- Cushions foot and calf in a rigid boot on a motorised pedal. The client may have little feeling in the leg.
- Datum: the centre of the heel's curve. Inside the shell that curve has a radius of 46.5 mm.
- Sole and calf leave the heel 98 degrees apart and end 230 and 262 mm from the datum.
- The shell's inside is a trough 102 mm wide at its floor, with 16.5 mm corners and sides that flare 6 degrees. Its wall is 3.5 mm thick and ends in a bare rim.
- Four M5 button heads, 9.5 across and 2.8 high, stand on the sole's floor 18 and 72 mm from the datum, 20 mm to either side.
- Six strap rivets have heads 7 mm across and 2.4 high on the inside of the shell's sides, 11 mm below the rim.
- Pushes up to 300 N; sweat and disinfectant.
- 2,000 a year.

Skin that can't feel must not rest on screw heads or on a hard edge. The lining is 6 mm thick all over, so the 2.8 mm heads lie more than 3 mm below its surface while nothing presses on it. A heel that takes the whole 300 N on some 25 cm² presses with 0.12 N/mm². The foam must be firm enough to sink no more than 2 mm under that, which leaves the heads 1.2 mm deep. Four 11 mm holes let it lie flat round them. Over the rivet heads in the sides the foam gives way.

Its sides stand 8 mm above the shell's rim. The leg then meets foam before it meets the 3.5 mm plastic edge. At the toe and calf ends the lining runs 8 mm past the shell too, to 238 and 270 mm from the datum. If it stopped flush there, the 8 mm would run out round the corners, and the plastic edge would lie bare across the back of the calf. At the floor about 91 mm of width remains for the foot.

Closed-cell foam takes up neither sweat nor disinfectant. It is pressed to shape in a mould, since flat sheet would crease where the sole turns into the calf round the heel. The shell's 6 degree flare also lets the lining come off the core. The holes are cut afterwards.

One piece covers sole, heel and calf, so there is no seam under the heel.

The part in FreeCAD (millimetres):

```python
"""Boot lining."""

import math
import FreeCAD as App
import Part
from FreeCAD import Vector


def sin(degrees):
    return math.sin(math.radians(degrees))


def cos(degrees):
    return math.cos(math.radians(degrees))


def tan(degrees):
    return math.tan(math.radians(degrees))


PEDAL_SCREWS = (27, 20)
BOOT_ANGLE = 98  # between sole and calf
HEEL_R, HEEL_AT = 50, -45
BOOT_HALF, BOOT_FLARE, BOOT_CORNER, BOOT_WALL = 54, 6, 20, 3.5
SOLE_LENGTH, CALF_LENGTH = 230, 262  # from the heel's centre
SIDE_HIGH, CALF_HIGH, CALF_RISE = 38, 58, (85, 175)
TOE_R, CALF_END_R = 30, 28
LINING_T, LINING_PROUD, LINING_HOLE = 6, 8, 11  # proud of the shell's rim and of both its ends; the holes pass the sole screws


def rounded_face(corners):
    """A flat face from (point, radius) corners; radius 0 leaves a corner sharp."""
    runs = []
    for i, (p, radius) in enumerate(corners):
        if not radius:
            runs.append((p, None, p))
            continue
        back = (corners[i - 1][0] - p).normalize()
        ahead = (corners[(i + 1) % len(corners)][0] - p).normalize()
        half_angle = back.getAngle(ahead) / 2
        setback = radius / math.tan(half_angle)
        middle = p + (back + ahead).normalize() * (radius / math.sin(half_angle) - radius)
        runs.append((p + back * setback, middle, p + ahead * setback))

    edges = []
    for i, (start, middle, end) in enumerate(runs):
        if middle is not None:
            edges.append(Part.Arc(start, middle, end).toShape())
        edges.append(Part.LineSegment(end, runs[(i + 1) % len(runs)][0]).toShape())
    return Part.Face(Part.Wire(edges))


def boot_leg(way):
    """On the outer floor of the sole (1) or the calf (-1): z runs away from the heel, y up into the boot, x across it."""
    along = Vector(way * sin(BOOT_ANGLE / 2), 0, cos(BOOT_ANGLE / 2))
    up = Vector(-way * cos(BOOT_ANGLE / 2), 0, sin(BOOT_ANGLE / 2))
    return App.Placement(up * -HEEL_R, App.Rotation(up.cross(along), up, along, "ZXY"))


def boot_section(inset, high):
    """The trough's section as a face, with flared sides."""
    def half(y):
        return BOOT_HALF + y * tan(BOOT_FLARE) - inset / cos(BOOT_FLARE)

    return rounded_face([
        (Vector(-half(inset), inset, 0), BOOT_CORNER - inset),
        (Vector(half(inset), inset, 0), BOOT_CORNER - inset),
        (Vector(half(high), high, 0), 0),
        (Vector(-half(high), high, 0), 0),
    ])


def boot_body(inset):
    """Sole, heel and calf as one solid trough, set in from the shell's skin."""
    sole, calf = boot_leg(1), boot_leg(-1)
    sole_section = boot_section(inset, HEEL_R - 1).transformed(sole.toMatrix())
    calf_section = boot_section(inset, CALF_HIGH + 20).transformed(calf.toMatrix())
    foot = sole_section.extrude(sole.Rotation.multVec(Vector(0, 0, SOLE_LENGTH + 20)))
    heel = sole_section.revolve(Vector(0, 0, 0), Vector(0, 1, 0), 180 - BOOT_ANGLE)
    shin = calf_section.extrude(calf.Rotation.multVec(Vector(0, 0, CALF_LENGTH + 20)))
    return foot.fuse(heel).fuse(shin).removeSplitter()


def boot_side(proud):
    """All that lies under the rim as seen from the side, which is also the parting of the mould."""
    y = -3 * BOOT_HALF

    def spot(way, along, high):
        p = boot_leg(way).multVec(Vector(0, high, along))
        return Vector(p.x, y, p.z)

    side, calf, below = SIDE_HIGH + proud, CALF_HIGH + proud, -4 * HEEL_R
    corners = [
        (spot(1, SOLE_LENGTH + proud, side), TOE_R),
        (Vector(0, y, (side - HEEL_R) / sin(BOOT_ANGLE / 2)), HEEL_R - side),
        (spot(-1, CALF_RISE[0], side), 120),
        (spot(-1, CALF_RISE[1], calf), 120),
        (spot(-1, CALF_LENGTH + proud, calf), CALF_END_R),
    ]
    toe, knee = spot(1, SOLE_LENGTH + proud, below), spot(-1, CALF_LENGTH + proud, below)
    outline = rounded_face([(toe, 0)] + corners + [(knee, 0), (Vector(knee.x, y, below), 0), (Vector(toe.x, y, below), 0)])
    return outline.extrude(Vector(0, 6 * BOOT_HALF, 0))


sole = boot_leg(1)
SOLE_SCREWS = [sole.multVec(Vector(x, BOOT_WALL, z - HEEL_AT))
               for z in (-PEDAL_SCREWS[0], PEDAL_SCREWS[0]) for x in (-PEDAL_SCREWS[1], PEDAL_SCREWS[1])]

lining = boot_body(BOOT_WALL)
lining = lining.common(boot_side(LINING_PROUD))
lining = lining.cut(boot_body(BOOT_WALL + LINING_T))
for point in SOLE_SCREWS:
    lining = lining.cut(Part.makeCylinder(LINING_HOLE / 2, LINING_T, point, sole.Rotation.multVec(Vector(0, 1, 0))))

result = lining.removeSplitter()
Part.show(result)
```
